This is the pivot of a free-swivelling wheel on a field robot, 100 a year. Heights are from the lower face of the fixed bearing housing, which is 95 mm across. Two tapered roller bearings of 35 mm bore sit at 8 to 26 and 72 to 90 mm, with a self-locking slotted nut M35 × 1.5, 8 mm high, above them; a cap leaves room up to 105 mm. A seal for a 45 mm shaft sits at 0 to 7 mm. The wheel's arm, a 12 mm steel plate, lies with its top at −20 mm and has a 30.5 mm centre hole and four 11 mm holes on a 68 mm circle. A rut bends the pivot with 600 N m.

At the lower bearing the 35 mm shaft sees 600 N m / 4210 mm³ = 143 MPa. C45 carries that without hardening, and the pivot is turned in one piece from 100 mm bar, then ground. In a sharp inner corner at 8 mm, where this stress acts, a crack could start. So that corner has a radius of 0.8 mm, which the bearing's own 1 mm corner clears. Even so, the corner about doubles the stress that counts for fatigue. The pivot turns with the wheel's arm, so ruts bend it the same way each time, and the stress swings by half its peak about the mean: 2 × 143 MPa / 2 = 143 MPa, where unhardened C45 endures about 200 MPa.

The crown is 95 mm across and 18 mm thick, and clears the housing by 2 mm. Four M10 threads on the 68 mm circle run right through it and take the arm's bolts. A 30 mm spigot, 6 mm long, centres the arm.

Above the crown, a 45 mm collar is the seal's running face, and its end at 8 mm seats the lower bearing. That bearing's seat, up to 26 mm, is 0.03 mm over size. This would be too tight for the upper bearing, whose inner ring must slide as the nut sets it: pressed on, it would hide the setting and not come back when the nut is eased. So the length from 26 mm up to the thread is 35 h6, which is 0 to 0.016 mm under size. The thread for the nut that sets the bearings ends at 99 mm, inside the cap.

The model, in CadQuery:

```python
"""Kingpin."""

import cadquery as cq

HEAD_D = 95
HEAD_Z = 565
CROWN_Z, CROWN_PCD = 545, 68
LEAD_IN = 0.5
TIGHT = 0.03
KINGPIN = [(30, -26, -20), (HEAD_D, -20, -2), (45, -2, 8), (35 + TIGHT, 8, 26), (35, 26, 99)]  # from 26 up to the thread 35 h6, on which the upper bearing's inner ring slides
KINGPIN_R = 0.8  # inner corner between collar and lower bearing seat; clears the bearing's own 1 mm corner


def contour(steps):
    """(radius, z) along the outside of a turned piece, with a lead-in on every edge that stands out."""
    points = []
    for k, (d, z0, z1) in enumerate(steps):
        r = d / 2
        rise = [d - steps[n][0] if 0 <= n < len(steps) else d for n in (k - 1, k + 1)]
        for z, inward, order in ((z0, LEAD_IN, 1), (z1, -LEAD_IN, -1)):
            step_up = rise[order < 0]
            points += [(r - LEAD_IN, z), (r, z + inward)][::order] if step_up > LEAD_IN else [(r, z + inward * (step_up > 0))]
    return points


kingpin = (
    cq.Workplane("XZ")
    .polyline(contour(KINGPIN) + [(0, KINGPIN[-1][2]), (0, KINGPIN[0][1])])
    .close()
    .revolve(360, (0, 0, 0), (0, 1, 0))
)

kingpin = (
    kingpin.edges("%CIRCLE")
    .filter(lambda e: abs(e.radius() - KINGPIN[3][0] / 2) < 0.001)
    .edges("<Z")
    .fillet(KINGPIN_R)
)

crown_holes = (
    cq.Workplane("XY", origin=(0, 0, CROWN_Z - HEAD_Z))
    .polarArray(CROWN_PCD / 2, 45, 360, 4)
    .circle(10 / 2)
    .extrude(18)
)

result = kingpin.cut(crown_holes)
```
